A ball thrust bearing in a scissor jack has to rest on a hinge pin whose flat is only 14 mm wide, and it needs support under its whole race. Design the part that goes between them.

The flat lies 8.5 mm from the pin's axis. The bearing is 26 mm across and 9 mm high, and the collar of the lead screw sits on its far side. That collar has to stand outside the arms' ears, whose rims are 20.5 mm from the pin's axis, to keep the crank clear of them. The ears' inner faces are 29.7 mm apart, and the part lies between them.

The screw's smooth neck, 11.95 mm, turns inside it. The thrust is 7,850 N, steady, and the part itself doesn't turn. It can't be painted, since the bearing seats on it, but it will get damp. 200,000 a year.

Thickness settles this part. To bring the collar level with the ears takes 20.5 - 8.5 - 9 = 3.0 mm; I use 4.76 mm plate, which puts it 1.8 mm outside them. The extra thickness also helps with the bending, because the bearing overhangs the flat by 6 mm on each side.

The outside is 27 mm, so the whole 26 mm bearing has metal under it, and 1.3 mm remains to each ear. The bore is 12.3 mm, which clears the turning neck.

A plain ring in S355 can be blanked and pierced in one stroke, the cheapest way to make it. Tumbling takes off the burrs that would tilt the bearing. Zinc plating protects it from damp and is thin and even enough to leave the seats flat.

The model, in CadQuery:

```python
"""Washer."""

import cadquery as cq

PIN_BORE = 12.3
WASHER_D, WASHER_T = 27, 4.76       # thick, to carry the whole race across the trunnion's narrow flat
outer = WASHER_D
bore = PIN_BORE
height = WASHER_T

result = cq.Workplane("XY").circle(outer / 2).circle(bore / 2).extrude(height)
```
